A servo's lead leaves the case through this piece, which must keep tugs and bends away from the solder joints. x runs from the case's middle toward the lead, z up from its base.

- Lead: three 0.9 mm cores side by side, centred at z = 1.65.
- End wall: x = 10.5 to 11.5. The lower cover has a notch 4 mm wide, open upward from z = 0.6; the metal sleeve closes it at z = 3.
- Behind the wall: the cover's floor is at z = 1, with 5 mm free width up to z = 2; above that, 6.4 mm between the sleeve's posts.
- Board: 0.6 mm thick, underside at z = 2.3. Its tongue, 5.2 mm wide, ends at x = 9.7 and has to be centred. The cores are soldered underneath it.
- The lead may leave in any direction, and vibrates at −10 to 50 °C.
- Outside, stay within x = 16.
- Yearly need: 40,000.

The piece has to bend with the lead and grip it, so it is moulded in TPE.

The case holds the piece by shape against a tug. Behind the wall stands a flange 6.2 mm wide and 1.3 mm thick, up to z = 4.3, which cannot pass through the 4 mm notch. Narrower ears, 4.9 mm wide, reach down from it to z = 1.3.

The neck is drawn 0.3 mm taller than the notch, so closing the case squeezes it onto the lead. The lead's slot is 2.6 × 0.8 mm, 0.1 mm tight each way on the three cores.

On the board's side, a slot 0.5 mm high grips the 0.6 mm tongue over 0.5 mm of its length and centres it. A 3.2 mm opening below lets the cores through to their solder pads.

The cores themselves are smooth, and only friction holds them in the slot, so a hard tug can still draw them through and load the solder joints. Before the lower cover goes on, this opening must therefore be filled round the cores with a flexible adhesive, over its full 1.3 mm of length and no lower than z = 1. That bonds them to the tongue, and the set plug is larger than the lead's slot.

Outside, a snout of 4.8 × 2.1 mm runs on for 3.5 mm to x = 15, and spreads the bend.

CAD program (FreeCAD, mm):

```python
"""Cable relief."""

import FreeCAD as App
import Part
from FreeCAD import Vector

LENGTH = 23
SLEEVE_Z = 3
WALL, FLOOR_R = 1, 0.3  # the case's wall, and its radius at a floor
LEDGE_Z = 2
BOARD_Z, BOARD_T = 2.3, 0.6
BOARD_X1 = 9.7
TONGUE_W = 5.2
CORE_D, LEAD_Z = 0.9, 1.65
LEAD_SLOT = (3 * CORE_D - 0.1, CORE_D - 0.1)  # tight on the lead
RELIEF_SQUEEZE = 0.3  # by which the sleeve presses the relief's neck on the lead
RELIEF_END_X, RELIEF_SIZE, RELIEF_NECK_W = 15, (4.8, 2.1), 4
RELIEF_EAR_W, RELIEF_EAR_T, RELIEF_MOUTH_W = 4.9, 1.3, 3.2
RELIEF_FLANGE_W, RELIEF_FLANGE_Z, RELIEF_GRIP = 6.2, SLEEVE_Z + 1.3, 0.1  # behind the sleeve's wall; its slot grips the board's end
RELIEF_Z = LEAD_Z - RELIEF_SIZE[1] / 2
INNER_L = LENGTH - 2 * WALL


def relief_mouth():
    """What is open toward the board in the cable relief: the slot for its tongue, and under that the way of the lead."""
    rear = INNER_L / 2 - RELIEF_EAR_T
    tongue = Part.makeBox(BOARD_X1 - rear, TONGUE_W, BOARD_T - RELIEF_GRIP, Vector(rear, -TONGUE_W / 2, BOARD_Z))
    lead = Part.makeBox(RELIEF_EAR_T, RELIEF_MOUTH_W, BOARD_Z - WALL, Vector(rear, -RELIEF_MOUTH_W / 2, WALL))
    return tongue.fuse(lead)


def lead_slot(x, length):
    """The slot for the lead, from x on."""
    r = LEAD_SLOT[1] / 2
    y = LEAD_SLOT[0] / 2 - r
    low, high = LEAD_Z - r, LEAD_Z + r
    wire = Part.Wire([
        Part.LineSegment(Vector(x, -y, low), Vector(x, y, low)).toShape(),
        Part.Arc(Vector(x, y, low), Vector(x, y + r, LEAD_Z), Vector(x, y, high)).toShape(),
        Part.LineSegment(Vector(x, y, high), Vector(x, -y, high)).toShape(),
        Part.Arc(Vector(x, -y, high), Vector(x, -y - r, LEAD_Z), Vector(x, -y, low)).toShape(),
    ])
    return Part.Face(wire).extrude(Vector(length, 0, 0))


inner, outer = INNER_L / 2, LENGTH / 2
width, height = RELIEF_SIZE

# Snout
snout = Part.makeBox(RELIEF_END_X - outer, width, height, Vector(outer, -width / 2, RELIEF_Z))
snout = snout.makeFillet(0.5, [e for e in snout.Edges if e.BoundBox.XLength > 1])
snout = snout.makeFillet(0.25, [e for e in snout.Edges if e.CenterOfMass.x > RELIEF_END_X - 0.001])

# Flange behind the walls of cover and sleeve, with a lead-in between the sleeve's posts
rear = inner - RELIEF_EAR_T
flange = Part.makeBox(RELIEF_EAR_T, RELIEF_FLANGE_W, RELIEF_FLANGE_Z - LEDGE_Z, Vector(rear, -RELIEF_FLANGE_W / 2, LEDGE_Z))
flange = flange.makeChamfer(0.25, [e for e in flange.Edges if e.CenterOfMass.z > RELIEF_FLANGE_Z - 0.001])

# Ears between the cover's ledges
ears = Part.makeBox(RELIEF_EAR_T, RELIEF_EAR_W, LEDGE_Z - WALL - FLOOR_R, Vector(rear, -RELIEF_EAR_W / 2, WALL + FLOOR_R))

# Neck in the notch of the bottom cover
neck = Part.makeBox(WALL, RELIEF_NECK_W, SLEEVE_Z + RELIEF_SQUEEZE - RELIEF_Z, Vector(inner, -RELIEF_NECK_W / 2, RELIEF_Z))

relief = neck.multiFuse([snout, flange, ears]).removeSplitter()
relief = relief.cut(relief_mouth())
relief = relief.cut(lead_slot(inner, RELIEF_END_X - inner))

result = relief.removeSplitter()
Part.show(result)
```
